A press brake's back gauge stops the sheet with hinged fingers. Sizes are in mm from the finger's pivot.

- The 12 mm pivot pin crosses a slot 20.2 wide in a holder. The slot's floor is 25 below the pivot. From 85 to 132 in front, it is 15 higher.
- For short flanges the pin is moved 60 forward and 15 up, so the raised floor is then 25 below it.
- Normal position: the sheet's underside is 10 below the pivot. Carry its edge and stop it 160 in front.
- Forward position: the sheet lies on the die, 25 below the pivot. Stop it 185 in front, without touching the die.
- A push of up to 1,500 N must seat the finger, not lift it.
- It must swing up freely and, in the normal position, stop upright.
- 300 a year.

One finger has to stop the sheet at two places, so it gets two stop faces. It is milled from C45, 20 mm thick.

In the normal position the sheet rides up a bevel onto a ledge and meets the face 160 mm out. A groove 5 mm deep in front of that face takes burrs on the sheet's edge. In the forward position the blunt nose is the stop, and its underside clears the die by 0.3 mm.

A foot 40 to 60 mm in front of the pivot rests on either floor. Behind the nose the underside is cut away to pass 1 mm over the raised floor. Both stops lie below the pivot, so a push presses the foot down.

The tail ends 25 mm behind the pivot, equal to the floor's depth, and so stops the finger upright in the normal position.

The thinnest section, under the groove, is 9.7 × 20 mm. With 1,500 N on its lower edge it sees 7.7 + 23.2 = 31 MPa.

CAD program (build123d, mm):

```python
"""Gauge finger. The origin is on the axis of the bar that carries its holder: the pivot lies 15 behind it and 51 above. The front is toward -y."""

from build123d import *

RIGHT = (1, 0, 0)
LOW = (Align.CENTER, Align.CENTER, Align.MIN)
CUT = Mode.SUBTRACT
TABLE_TOP = 882
DIE = 88
GAUGE_AT = 430
SADDLE_Y = 590
BEAM = 80
BEAM_Z = 866
BEAM_TOP = BEAM_Z + BEAM / 2
BAR_Y = SADDLE_Y + 70
BAR_Z = BEAM_TOP + 23
FINGER_W = 20
FINGER_PIVOT, FINGER_SEAT, FINGER_LEDGE = (15, 51), 26, 25  # pivot (y, z) and height of the foot's sole, from the origin; from the nose back to the other stop face. The pivot lies above the sheet, so a push seats the finger
FINGER_STEP, FINGER_PIN = (-60, 15), (12, 40)  # for short flanges the finger is set forward and up, and passes over the die


def on(points, out, across=None):
    """Places at the points, with z along out and x along across."""
    return [Location(Plane(origin=p, z_dir=out, x_dir=across)) for p in points]


def rods(points, way, d, length, mode=Mode.ADD):
    with Locations(*on(points, way)):
        Cylinder(d / 2, length, align=LOW, mode=mode)


def drilled(points, way, d, depth):
    rods(points, way, d, depth, CUT)


def outline(corners):
    """A face from corners (u, v), or (u, v, radius) where one is rounded."""
    with BuildSketch(mode=Mode.PRIVATE) as shape:
        with BuildLine():
            Polyline(*[c[:2] for c in corners], close=True)
        make_face()
        for u, v, radius in [c for c in corners if len(c) == 3]:
            fillet(shape.vertices().sort_by_distance((u, v, 0))[0], radius)
    return shape.sketch


def prism(axis, section, span, mode=Mode.ADD):
    """Extrudes a section along an axis. It is drawn in (y, z) for X, (x, z) for Y and (x, y) for Z."""
    a, b = sorted(span) if isinstance(span, tuple) else (-span / 2, span / 2)
    plane = {"X": Plane.YZ.offset(a), "Y": Plane.XZ.offset(-b), "Z": Plane.XY.offset(a)}[axis]
    extrude(plane * (outline(section) if isinstance(section, list) else section), amount=b - a, dir=plane.z_dir, mode=mode)


(y, z), seat, nose, ledge = FINGER_PIVOT, FINGER_SEAT, GAUGE_AT - FINGER_STEP[0] - BAR_Y, TABLE_TOP + DIE - BAR_Z
stop_face, chin, under, top, tail = nose + FINGER_LEDGE, ledge - FINGER_STEP[1] + 0.3, seat + FINGER_STEP[1] + 1, z + 13, y + z - seat
with BuildPart() as finger:
    prism("X", [(nose, chin), (stop_face + 17, chin), (stop_face + 17, under, 5), (-50, under, 5), (-45, seat), (-25, seat), (-15, z - 13, 5), (y + 10, z - 13), (tail, z),
                (tail, top), (stop_face, top), (stop_face, ledge - 5, 4.2), (stop_face - 9, ledge - 5, 4.2), (stop_face - 9, ledge), (nose + 10, ledge), (nose, ledge - 6)], FINGER_W)
    drilled([(-FINGER_W / 2, y, z)], RIGHT, FINGER_PIN[0], FINGER_W)

result = finger.part
```
